- Spreads 5 bar air from a hollow shaft to 20 ejectors, and links each ejector's suction side to a stationary disc above.
- Datum: the flat top of the ejector block below, on the axis. All of this turns together.
- Ejectors: 1 mm mixing tubes every 18° on 12.5 mm radius, their mouths 1 mm below the datum. Suction passages on 22.5 mm radius at the same angles.
- Shaft flange: 37.97 mm across, its end face 4 mm above the datum. Air leaves on its axis through a 3.4 mm bore.
- Gasket: 35 mm across, 0.5 mm thick, to be squeezed by 20%.
- On 8 mm radius: M3 screws at 50°, 122°, 238° and 310°; 2 mm dowels at 86° and 274°. A 4.2 mm plug passes at 5.2 mm radius, 180°.
- The stationary acetal disc rubs 6.5 mm above the datum, between 19.5 and 29 mm radius.
- 1,200 a year.

Register, sealing faces and hole circles must share one axis, so this is a turned 6061 disc, 58 mm across and 6.5 mm thick.

A 38 mm register, 2.5 mm deep, centres the shaft. The gasket lies in a 0.4 mm recess, which sets the 20% squeeze. The shaft bears on the metal rim round it, so the rubber doesn't set the alignment.

A 5 mm wide way leads air from the centre to a ring channel 3 mm wide. Twenty 0.5 mm jets pass through its 1.6 mm floor, in line with the mixing tubes. Pressure acts on about 300 mm² of channel: 150 N, shared by four M3 screws.

Twenty 1.2 mm holes carry suction up to the outer land. That land is flat, because the acetal disc seals on it.

CAD program (CadQuery, mm):

```python
"""Jet plate. Its underside, which lies on the brief's datum, is at z = 89."""

from math import cos, radians, sin
import cadquery as cq

COUNT = 20
AIRWAY_D = 1.2
JET_H = (89, 95.5)
VENTURI_R = 29
FLANGE_H = 93  # the shaft's flange enters the jet plate down to here, before dowels and plug meet it
JET_R = 12.5
PORT_R = 22.5
STACK_R = 8
PLUG_D = 4.2
PLUG_R = 5.2
SHAFT_FLANGE_R = 19
CLEAR = {1.6: 1.8, 2: 2.4, 2.5: 2.9, 3: 3.4, 4: 4.5}


def polar(radius, angle):
    return radius * cos(radians(angle)), radius * sin(radians(angle))


STACK_SCREWS = [polar(STACK_R, a) for a in (50, 122, 238, 310)]
STACK_PINS = [polar(STACK_R, a) for a in (86, 274)]  # the first sets the stack's angle to the shaft, the second has room in the shaft
PLUG_WAY = polar(PLUG_R, 180)
JET_PLATE = [
    (0, JET_H[0]), (VENTURI_R - 0.3, JET_H[0]), (VENTURI_R, JET_H[0] + 0.3), (VENTURI_R, JET_H[1] - 0.3), (VENTURI_R - 0.3, JET_H[1]), (SHAFT_FLANGE_R + 0.4, JET_H[1]), (SHAFT_FLANGE_R, JET_H[1] - 0.4),
    (SHAFT_FLANGE_R, FLANGE_H), (0, FLANGE_H)]
PLENUM_W = 3
PLENUM_DEPTH = 2.4
GASKET_D = 35
GASKET_SEAT = FLANGE_H - 0.4
PLENUM_FLOOR = FLANGE_H - PLENUM_DEPTH

gasket_recess = (
    cq.Workplane("XY", origin=(0, 0, GASKET_SEAT))
    .circle((GASKET_D + 0.4) / 2)
    .extrude(FLANGE_H - GASKET_SEAT)
)
exhaust_groove = (
    cq.Workplane("XY", origin=(0, 0, PLENUM_FLOOR))
    .circle(JET_R + PLENUM_W / 2)
    .circle(JET_R - PLENUM_W / 2)
    .extrude(PLENUM_DEPTH)
)
feed = (
    cq.Workplane("XY", origin=(-PLENUM_W / 2, 0, PLENUM_FLOOR))
    .box(JET_R + PLENUM_W / 2, 5, PLENUM_DEPTH, centered=(False, True, False))
    .edges("|Z")
    .fillet(1.2)
)
plenum = exhaust_groove.union(feed)  # fed from the axis

plate = (
    cq.Workplane("XZ")
    .polyline(JET_PLATE)
    .close()
    .revolve(360, (0, 0, 0), (0, 1, 0))
    .cut(plenum)
    .cut(gasket_recess)
)

# Screws and dowels pass through each layer of the stack.
result = (
    plate.copyWorkplane(cq.Workplane("XY", origin=(0, 0, JET_H[1])))
    .pushPoints(STACK_SCREWS)
    .hole(CLEAR[3])
    .pushPoints(STACK_PINS)
    .hole(2)
    .pushPoints([PLUG_WAY])
    .hole(PLUG_D + 0.1)
    .polarArray(JET_R, 0, 360, COUNT)
    .hole(0.5)
    .polarArray(PORT_R, 0, 360, COUNT)
    .hole(AIRWAY_D)
)
```
